Each end of a nitrogen flow controller needs a KF16 connection to ISO 2861: 30 mm outside, with a 3 mm rim, a back sloping at 15° and a recess of 17.2 by 2.5 mm for the centring ring. Measured from the face of the end fitting, it joins leak-tight to a 14 mm socket, 3 mm deep, round a 12 mm passage, and may stand out 34 mm at most; four screw heads rise up to 8.4 mm from that face, their inner edges 15.5 mm from the axis, and must stay clear of the customer's clamp and within reach of a straight key. It carries clean, dry gas at up to 6.9 bar gauge, and 3,000 are needed a year.

Every surface here is round about one axis, so I turn it from 316L bar: first the tube, then the flange face with the part held by the tube.

The flange follows the standard, which is for vacuum: an ordinary KF16 clamp and centring ring are not made to hold 6.9 bar gauge. I therefore specify for each end an overpressure centring ring, which backs its O-ring from outside, and a metal clamp, both rated for at least that pressure. The customer fits them, so the controller's instructions must call for both before gas is let in. They are made for the standard flange, so the stub needs no other shape. Behind it runs a 15 mm tube with a 12 mm bore, matching the passage. The face stands 23 mm from the fitting, which leaves at least 9.6 mm between the screw heads and the foot of the flange's slope for the clamp. The 30 mm rim lies 0.5 mm inside the heads, so a key passes it.

A spigot 13.95 mm in diameter and 3 mm long centres the stub in its socket, and the tube's shoulder sets the length. The joint is welded from inside the bore, which leaves no crevice open to the gas, and the stub is passivated afterwards.

The spigot is the thinnest wall, at 0.975 mm. At 6.9 bar it sees 0.69 × 12 / (2 × 0.975) = 4.2 MPa.

The model, in OpenSCAD:

```openscad
// Flange stub. z = 0 is the flange's sealing face; the face of the end fitting
// lies at z = STUB_L, and the spigot runs on beyond it into the socket.

$fn = 96;

EDGE = 0.3;
KF_D = 30;
KF_RIM = 3;
KF_TAPER = 15;
KF_RECESS = 17.2;
KF_RECESS_DEPTH = 2.5;
STUB_D = 15;
STUB_L = 23;
STUB_BORE = 12;
SOCKET_D = 14;
SOCKET_DEPTH = 3;

eps = 0.01;

// Revolves a half section of [diameter, z] points about z.
module turn(points) {
    rotate_extrude()
        polygon([for (p = points) [p[0] / 2, p[1]]]);
}

root = KF_RIM + (KF_D - STUB_D) / 2 * tan(KF_TAPER);
spigot = SOCKET_D - 0.05;

difference() {
    union() {
        turn([
            [0, 0], [KF_D - 2 * EDGE, 0], [KF_D, EDGE], [KF_D, KF_RIM],
            [STUB_D, root], [STUB_D, STUB_L], [0, STUB_L]
        ]);
        cylinder(d = spigot, h = STUB_L + SOCKET_DEPTH);
    }
    translate([0, 0, -eps])
        cylinder(d = STUB_BORE, h = STUB_L + SOCKET_DEPTH + 2 * eps);
    translate([0, 0, -eps])
        cylinder(d = KF_RECESS, h = KF_RECESS_DEPTH + eps);
}
```
